In a lorry gearbox, 66 steel rollers run between a 75 h5 shaft journal and an 82 G6 gear bore, and this ring spaces them and keeps them captive. The rollers are 3.5 mm across (0 to 0.01 mm under) and 13.5 mm long with R0.4 corners; their axes lie 39.25 mm from the shaft axis, in two aligned rows of 33 centred 8.5 mm either side of the ring's mid-plane. The ring floats between shoulders 36 H12 apart and 2.5 to 3.1 mm high, is 35.2 to 35.8 mm wide, carries no gear load but is pushed round by the rollers at up to 1,570 rpm relative to the shaft, in oil at -30 to +140 °C, and must accept the rollers once finished and hold them without shaft or gear; 50,000 are needed a year.

Holding a roller both ways takes one lip outside its axis and one inside, so each bar is turned to an M section. Outer lands with a nominal 3.42 mm gap stop it going outward; a middle land at 3.37 mm stops it going inward. The slopes between them guide it at 3.62 mm on the pitch circle.

Pockets 13.8 mm long give 0.3 mm end play, and their R0.3 corners clear the roller's R0.4.

The material is 16MnCr5 strip, because 66 pockets a cage are quickest punched flat. The strip is rolled round, butt welded and turned, then thinly carbonitrided so that the 0.7 mm lands wear well but can still spring as a roller snaps in. Oiled phosphate finishes it.

The ring is 75.4 mm inside and 81.2 mm outside, so the shaft limits its play before it can touch the gear. Its 35.6 mm width leaves room for growth in hardening. The end faces, 2.5 mm deep between chamfers, bear on the shoulders.

The model, in FreeCAD:

```python
"""Cage."""

import math
import FreeCAD as App
import Part
from FreeCAD import Vector

SHAFT_D = 75  # journal 75 h5
GEAR_BORE = 82  # bore 82 G6
PITCH_R = (SHAFT_D + GEAR_BORE) / 4
ROLLER_D = (GEAR_BORE - SHAFT_D) / 2
ROLLER_L = 13.5
PER_ROW = 33
FIRST_ANGLE = -90  # the first pockets face -y
CAGE_W = 35.6  # ISO 3030: 36 less 0.2 to 0.8, for shoulders 36 H12 apart
OUTER_R = GEAR_BORE / 2 - 0.4  # the rollers stand proud of it
INNER_R = SHAFT_D / 2 + 0.2  # the shaft guides the cage
CENTRE_RING = 3.2
RIM_CHAMFER = 0.2
DIP_MOUTH = 6.4  # outer groove, across the middle of each row
PAD_W = 5.2  # middle land of a bar, between the inner grooves
SLOPE = 30  # flanks of the grooves, from the radial
WALL = 0.7  # of the bars' lands
PAD_R = INNER_R + 0.4  # the middle lands stand back from the rings, close under the rollers' axes
DIP_R = PAD_R + WALL  # floor of the outer groove
RECESS_R = OUTER_R - WALL  # floor of the inner grooves
ROOT = 0.4  # radius in the grooves' corners
POCKET_L = ROLLER_L + 0.3  # end play
RECESS_L = POCKET_L + 0.2  # over both inner grooves, whose walls stand back from the pockets' ends
GUIDE_GAP = ROLLER_D + 0.12  # between the slopes, which guide the roller on the pitch circle
LIP_GAP = ROLLER_D - 0.08  # between the outer lands' inner edges, +-0.03: they keep the roller in
PAD_GAP = ROLLER_D - 0.13  # the same for the middle lands, which also limit its drop into the bore
RAMP = 0.5  # from a guide face to a land
POCKET_CORNER = 0.3
LEAN = math.tan(math.radians(SLOPE))
SPLAY = math.tan(math.pi / PER_ROW)
DIP_FLOOR = DIP_MOUTH - 2 * (OUTER_R - DIP_R) * LEAN
PAD_ROOT = PAD_W + 2 * (RECESS_R - PAD_R) * LEAN
ROW_Z = (CENTRE_RING + POCKET_L) / 2
ROWS = (-ROW_Z, ROW_Z)


def window(r):
    """The outline of a pocket at radius r, with its corners rounded."""
    gaps = (PAD_GAP, PAD_R), (GUIDE_GAP, PITCH_R), (LIP_GAP, RECESS_R)
    pad, guide, land = (gap / 2 + (r - at) * SPLAY for gap, at in gaps)
    end = POCKET_L / 2
    quarter = [(pad, DIP_FLOOR / 2 - RAMP), (guide, DIP_FLOOR / 2), (guide, PAD_ROOT / 2), (land, PAD_ROOT / 2 + RAMP),
               (land, end - POCKET_CORNER)]
    flank = [(u, -v) for u, v in reversed(quarter)] + quarter
    inset = POCKET_CORNER * (1 - math.sqrt(0.5))  # of the middle of a corner's arc
    edges = []
    for s in (1, -1):
        edges += Part.makePolygon([Vector(r, s * u, s * v) for u, v in flank]).Edges
        a, b, c, d, e, f = (
            Vector(r, s * u, s * v)
            for u, v in [(land, end - POCKET_CORNER), (land - inset, end - inset), (land - POCKET_CORNER, end),
                         (POCKET_CORNER - land, end), (inset - land, end - inset), (-land, end - POCKET_CORNER)]
        )
        edges += [Part.Arc(a, b, c).toShape(), Part.LineSegment(c, d).toShape(), Part.Arc(d, e, f).toShape()]
    return Part.Wire(edges)


pocket = Part.makeLoft([window(INNER_R - 1), window(OUTER_R + 1)], True, True)

section = [(INNER_R + RIM_CHAMFER, -CAGE_W / 2), (OUTER_R - RIM_CHAMFER, -CAGE_W / 2),
           (OUTER_R, RIM_CHAMFER - CAGE_W / 2)]
# the bars dip in the middle of the row ...
for z in ROWS:
    section += [(OUTER_R, z - DIP_MOUTH / 2), (DIP_R, z - DIP_FLOOR / 2),
                (DIP_R, z + DIP_FLOOR / 2), (OUTER_R, z + DIP_MOUTH / 2)]
section += [(OUTER_R, CAGE_W / 2 - RIM_CHAMFER), (OUTER_R - RIM_CHAMFER, CAGE_W / 2),
            (INNER_R + RIM_CHAMFER, CAGE_W / 2), (INNER_R, CAGE_W / 2 - RIM_CHAMFER)]
# ... and are recessed from the bore at both its ends
for z in reversed(ROWS):
    section += [(INNER_R, z + RECESS_L / 2), (RECESS_R, z + RECESS_L / 2), (RECESS_R, z + PAD_ROOT / 2),
                (PAD_R, z + PAD_W / 2), (PAD_R, z - PAD_W / 2), (RECESS_R, z - PAD_ROOT / 2),
                (RECESS_R, z - RECESS_L / 2), (INNER_R, z - RECESS_L / 2)]
section.append((INNER_R, RIM_CHAMFER - CAGE_W / 2))

# the section lies across the first pockets, so that the seam leaves the bars whole
points = [Vector(0, -r, z) for r, z in section]
cage = Part.Face(Part.makePolygon(points + points[:1])).revolve(Vector(0, 0, 0), Vector(0, 0, 1), 360)
roots = [
    edge for edge in cage.Edges
    if isinstance(edge.Curve, Part.Circle) and DIP_R - ROOT < edge.Curve.Radius < RECESS_R + ROOT
]
cage = cage.makeFillet(ROOT, roots)

pockets = []
for z in ROWS:
    for i in range(PER_ROW):
        turned = pocket.rotated(Vector(0, 0, 0), Vector(0, 0, 1), FIRST_ANGLE + i * 360 / PER_ROW)
        pockets.append(turned.translated(Vector(0, 0, z)))
cage = cage.cut(pockets)

result = cage
Part.show(result)
```
